A reducer's round flange, 86 mm across and 5 mm thick, is screwed to a robot's base on a 79 mm circle, but the reducer's neck keeps drivers away from the top of that circle. This part receives the two M4 screws at 45° to each side of the top, which come from behind and stand 6 mm out of the flange, and it must stay up by itself until they bite; a 4 mm dowel at the top of the circle also stands 6 mm out. Seven screws share a reaction of 70.6 N m, so each has to clamp with about 2 kN; the room runs from the gearcase at 34 mm radius to 44 mm, but only to 43.5 mm at the top, in splashes and dust, and 200 are needed a year.

Two loose nuts would have to be held behind the neck, so one curved strip carries both threads and hangs on the dowel. It is 6 mm thick, which uses all of the screws' projection. At 2 kN the thread sees 2,000 / (π × 4 × 6 × 0.5) = 53 MPa, which 7075 bears easily.

The band runs from 35 to 43 mm radius. That leaves 1 mm to the gearcase and 0.5 mm at the top. The ends are rounded at 4 mm round the threads and reach 43.5 mm. The dowel hole is 4.2 mm, so the strip can shift a little while the screws find their threads.

I mill it from flat bar and cut all three holes in one holding, because their spacing is what matters. It is tumbled and anodised against splashes.

CAD program (CadQuery, mm):

```python
"""Nut strip."""

import math
import cadquery as cq

EDGE = 0.3
FLANGE_D = 86
FLANGE_CIRCLE = 79
FLANGE_HOLE_COUNT = 8
STRIP_THICK, STRIP_END, STRIP_HOLE = 6, 4, 4.2  # the nut strip of the two screws beside the neck, which come from the rear
GEARCASE_D = 68


def polar(radius, angle):
    return radius * math.cos(math.radians(angle)), radius * math.sin(math.radians(angle))


def ring_of(diameter, count, first=0):
    return [polar(diameter / 2, first + 360 * k / count) for k in range(count)]


FLANGE_RING = ring_of(FLANGE_CIRCLE, FLANGE_HOLE_COUNT, 90)
STRIP_ENDS = [FLANGE_RING[1], FLANGE_RING[-1]]


def make_nut_strip():
    """Hangs on the clocking dowel behind the reducer's neck. Origin on the flange's axis, on the face that the strip bears on."""
    outer, inner = FLANGE_D / 2, GEARCASE_D / 2 + 1
    # the curved band runs out into a straight, round-ended arm on each side
    bend = 90 + 360 / FLANGE_HOLE_COUNT - math.degrees(math.acos((outer - STRIP_END) / (FLANGE_CIRCLE / 2)))
    end_x, end_y = STRIP_ENDS[0]

    def round_end(angle):
        x, y = polar(STRIP_END, angle)
        return end_x + x, end_y + y

    def mirrored(point):
        return -point[0], point[1]

    outer_bend, inner_bend = polar(outer, bend), polar(inner, bend)
    outer_end, tip, inner_end = round_end(bend), round_end(bend + 90), round_end(bend + 180)

    return (
        cq.Workplane("XY")
        .moveTo(*mirrored(outer_bend))
        .threePointArc((0, outer), outer_bend)
        .lineTo(*outer_end)
        .threePointArc(tip, inner_end)
        .lineTo(*inner_bend)
        .threePointArc((0, inner), mirrored(inner_bend))
        .lineTo(*mirrored(inner_end))
        .threePointArc(mirrored(tip), mirrored(outer_end))
        .close()
        .extrude(STRIP_THICK)
        .faces(">Z")
        .workplane(origin=(0, 0, 0))
        .pushPoints(STRIP_ENDS)
        .hole(4)
        .pushPoints([FLANGE_RING[0]])
        .hole(STRIP_HOLE)
        # both mouths of every hole
        .edges("%CIRCLE")
        .filter(lambda e: e.radius() < STRIP_END - EDGE)
        .chamfer(EDGE)
    )


result = make_nut_strip()
```
